The control units of a concrete machine need a housing on an upright 5 mm steel plate, 250 wide. Datum: the centre of the housing's back.

- Holds a controller 150 × 65 × 55, a safety relay 45 × 70 × 70, a fuse block 60 × 28 × 40 and a 120 × 90 circuit board on 10 mm standoffs. All but the board screw through the back into the plate with M5; the plate is drilled to suit.
- Eight M20 cable glands, with 26 mm nuts, where rain and hose water can't run in.
- A door with a 3 mm foam seal closes the front. It is drawn on to 100 mm pillars that stand inside on the back.
- Neighbours: a generator 162 to one side, a console 134 above.
- Alkaline splash, daily hosing, lowest cost.
- 60 a year.

Cost and cement point the same way: DC01 sheet is cheap, and where the coating gets scratched alkaline slurry attacks steel far less than aluminium. The box is 2 mm, laser cut, with four walls folded up from the back and powder coated. It measures 255 × 245 × 100.

Folding leaves the four corners as open seams, 0.2 mm wide, that end in a hole of some 3 mm at the back. Unsealed, they would let hose water in to the electrics, so all four are filled over their whole 100 mm, holes included, with polyurethane sealer after coating, before the box is mounted. The sealer is wiped flush with walls, rim and back, so that the door, its foam and the plate still fit.

The walls stop at 100 mm while the pillars, standing on the 2 mm back, end at 102. That leaves 2 mm for the 3 mm foam and squeezes it evenly. The pillars' screws sit in the corners, at 108 and 103 from the centre, and hold the box to the plate as well.

All glands enter the bottom wall in two rows of four, 55 apart along the row and 36 between rows, which gives the nuts room. The controller lies across the top with the fuse block upright beside it, and relay and board sit below, near the glands. The board's standoffs press into reamed 4.2 mm holes.

The model, in CadQuery:

```python
"""Cabinet. Its back lies on z = 0, centred on the origin; y is up, and z runs to the door."""

import math
import cadquery as cq


def sin(angle):
    return math.sin(math.radians(angle))


def cos(angle):
    return math.cos(math.radians(angle))


def corners_of(x, y):
    return [(-x, -y), (x, -y), (x, y), (-x, y)]


SIDES = (1, -1)  # near, far
CLEAR = {3: 3.4, 4: 4.5, 5: 5.5, 6: 6.6, 8: 9, 10: 11, 12: 13.5}  # ISO 273 medium
BOX_T = 2
CABINET = (255, 245, 100)
CABINET_SCREWS = corners_of(108, 103)
GLAND_X, GLAND_Z, GLAND_HOLE = (-90, -35, 20, 75), (28, 64), 20.5  # M20 glands
BOARD_AT = (-45, -25)
BOARD_SCREWS = corners_of(55, 40)
STANDOFF_HOLE = 4.2
EAR = 8
CONTROLLER, CONTROLLER_AT = (150, 65, 55), (0, 68)
SAFETY_RELAY, SAFETY_RELAY_AT = (45, 70, 70), (70, -25)
CONTROL_FUSES, CONTROL_FUSES_AT = (60, 28, 40), (108, 48)  # upright beside the controller


def block(length, width, height, z):
    """A block centred on the z axis that stands on z."""
    return cq.Workplane("XY", origin=(0, 0, z)).box(length, width, height, centered=(True, True, False))


def tray(length, width, depth, t, seam=0.3):
    """A base on z = 0 with walls folded up at -y, +x, +y and -x, and open seams at the corners."""
    radius = t  # inside the bends
    bend = radius + t
    gap = t + seam / 2

    # the base and its bends, which stop short of the corners
    along_x = (
        block(length - 2 * bend, width, depth, 0).edges("|X and <Z").fillet(bend)
        .cut(block(length, width - 2 * t, depth - t, t).edges("|X and <Z").fillet(radius))
    )
    along_y = (
        block(length, width - 2 * bend, depth, 0).edges("|Y and <Z").fillet(bend)
        .cut(block(length - 2 * t, width, depth - t, t).edges("|Y and <Z").fillet(radius))
    )

    # above the bends the walls run on to the corner seams
    walls = cq.Workplane("XY", origin=(0, 0, bend))
    walls_x = walls.rarray(1, width - t, 1, 2).box(length - 2 * gap, t, depth - bend, centered=(True, True, False))
    walls_y = walls.rarray(length - t, 1, 2, 1).box(t, width - 2 * gap, depth - bend, centered=(True, True, False))
    return along_x.union(along_y).union(walls_x).union(walls_y)


def ears(unit, x=0, y=0, turn=0):
    """Where the two screws of a bought box lie."""
    reach = unit[0] / 2 + EAR
    return [(x + s * reach * cos(turn), y + s * reach * sin(turn)) for s in SIDES]


CABINET_UNIT_SCREWS = ears(CONTROLLER, *CONTROLLER_AT) + ears(SAFETY_RELAY, *SAFETY_RELAY_AT) + ears(CONTROL_FUSES, *CONTROL_FUSES_AT, 90)
STANDOFFS = [(BOARD_AT[0] + x, BOARD_AT[1] + y) for x, y in BOARD_SCREWS]
GLAND_SEATS = [(x, z) for z in GLAND_Z for x in GLAND_X]

box = tray(*CABINET, BOX_T)  # its corner seams are filled with polyurethane sealer after coating, which isn't drawn

glands = (
    cq.Workplane("XZ", origin=(0, -CABINET[1] / 2, 0))
    .pushPoints(GLAND_SEATS).circle(GLAND_HOLE / 2).extrude(-BOX_T)
)
screws = (
    cq.Workplane("XY")
    .pushPoints(CABINET_SCREWS + CABINET_UNIT_SCREWS).circle(CLEAR[5] / 2).extrude(BOX_T)
)
standoffs = cq.Workplane("XY").pushPoints(STANDOFFS).circle(STANDOFF_HOLE / 2).extrude(BOX_T)

result = box.cut(glands).cut(screws).cut(standoffs)
```
